On a bar lift, a sensor finds the middle of the aisle by looking at a taut upright wire. This part holds the wire's upper end.

Datum: the aisle's centre plane, the floor, and the back face of the end frame's top brace.

- The brace is a channel with a flat back, from 5,870 to 5,990 mm high.
- The wire is 4 mm steel. It hangs 22 mm left of the centre plane and 22 mm behind the brace's back.
- The sensor travels up to 6,127 mm, and the wire must be free and straight that far.
- Moving parts pass 53 mm behind the brace's back.
- Load: the wire's hand tension only.
- One per store, twelve a year, indoors.

The sensor goes 137 mm higher than the brace, so the wire can't simply end there. The bracket is an upright arm that carries the eye to 6,320 mm, well past the sensor's highest point.

A length of 35 × 35 × 6 mm S235 angle does this with one saw cut at each end, one hole and a short piece of tube. One leg lies flat on the brace, with 80 mm of overlap to weld. The other leg stands out backward, its left face 5 mm left of the centre plane, and holds a 6 mm eye 22 mm behind the brace. The wire passes through sideways and turns down beside the leg.

A bare eye doesn't keep the wire off that leg. Pulled taut, the wire lies against the leg with its middle 5 + 2 = 7 mm left of the centre plane. That is 15 mm short of its line, and the wire isn't free where the sensor passes the leg. So a 15 mm length of S235 tube, 12 mm outside and 6 mm inside, is welded to the leg's left face around the eye. The wire is bent down close over the tube's mouth, and its middle hangs 5 + 15 + 2 = 22 mm left of the centre plane. The designer of the bracket at the wire's lower end is asked for the same 15 mm tube; without it, the wire leans by 15 mm.

At 35 mm deep, the angle stays 18 mm clear of the moving parts. The load is slight, and the angle's two legs keep the free length stiff both ways.

The model, in FreeCAD:

```python
"""Top wire bracket. z is the height above the floor and y the distance behind the brace's back; x = 0 is the standing leg's left face, 5 left of the aisle's centre plane."""

import FreeCAD as App
import Part
from FreeCAD import Vector

X = Vector(1, 0, 0)
BRACE_PITCH = 1880
BRACE_Z = [290 + k * BRACE_PITCH for k in range(4)]
WIRE_BRACKET = (35, 35, 6)  # w, h, wall
WIRE_Y = 22
WIRE_Z = (100, 6320)
BRACKET_END = 20
TUBE_D, TUBE_L = 12, 15  # around the eye; the wire turns down at its mouth, clear of the standing leg


def make_top_wire_bracket():
    """The angle with the tube welded on; the eye runs through both."""
    w, h, wall = WIRE_BRACKET
    brace, eye = BRACE_Z[-1], WIRE_Z[1]
    start, end = min(brace, eye) - BRACKET_END, max(brace, eye) + BRACKET_END

    flat_leg = Part.makeBox(w, wall, end - start, Vector(0, 0, start))
    standing_leg = Part.makeBox(wall, h, end - start, Vector(0, 0, start))
    tube = Part.makeCylinder(TUBE_D / 2, TUBE_L, Vector(-TUBE_L, WIRE_Y, eye), X)
    hole = Part.makeCylinder(6 / 2, TUBE_L + wall, Vector(-TUBE_L, WIRE_Y, eye), X)

    angle = flat_leg.fuse(standing_leg).removeSplitter()
    return angle.fuse(tube).cut(hole).removeSplitter()


result = make_top_wire_bracket()
Part.show(result)
```
